Design the front of a battery drawer in the side of a driverless carrier. When shut, it lies flush with the shell.

Use the centre of the shell's opening as datum. The opening is 173 mm wide and 213 high. Behind the front, the drawer's tray of 2 mm sheet is joined to it: 144 mm wide outside, from 104 mm below the datum to 6 above. A recessed pull handle sits 22 mm above the datum. Its body is 92 x 52 mm, and its four M4 screws are on 100 x 58 mm. The handle's latch sits behind.

The loaded drawer weighs 13 kg. Allow for a pull of 200 N on the handle when it sticks. It is opened by hand in a dry factory. One per vehicle, 100 a year.

The tray supports only the lower half of this front, while the handle pulls above it, so stiffness decides the thickness.

Half of the 200 N enters at the upper screws, 45 mm above the tray's edge: 4.5 N m. At that edge the handle's cut-out leaves 170 - 93 = 77 mm of sheet. With 3 mm that gives 39 MPa, comfortable for DC01. With 2 mm it would be 88 MPa, and the deflection more than three times as large.

The plate is 170 x 210 mm, which leaves a 1.5 mm gap all round for setting the drawer. The handle's cut-out is 93 x 53 mm, with 0.5 mm a side, and four 4.5 mm holes take its screws.

It is a flat laser-cut blank, welded to the tray and powder-coated with it. The weld lies behind, out of sight.

The part in CadQuery (millimetres):

```python
"""Hatch."""

import cadquery as cq

HATCH_W = 170
HATCH_H = 210
HATCH_Z = 306
HATCH_T = 3
HANDLE_Z, HANDLE_PITCH, HANDLE_CUT = 328, (100, 58), (93, 53)
CLEAR = {3: 3.4, 4: 4.5, 5: 5.5, 6: 6.6, 8: 9}  # ISO 273 medium

handle = cq.Workplane("XY", origin=(0, HANDLE_Z - HATCH_Z, 0))
opening = handle.rect(*HANDLE_CUT).extrude(-HATCH_T).edges("|Z").fillet(4)
screws = handle.rarray(*HANDLE_PITCH, 2, 2).circle(CLEAR[4] / 2).extrude(-HATCH_T)

result = (
    cq.Workplane("XY")
    .rect(HATCH_W, HATCH_H)
    .extrude(-HATCH_T)
    .edges("|Z")
    .fillet(1)
    .cut(opening)
    .cut(screws)
)
```
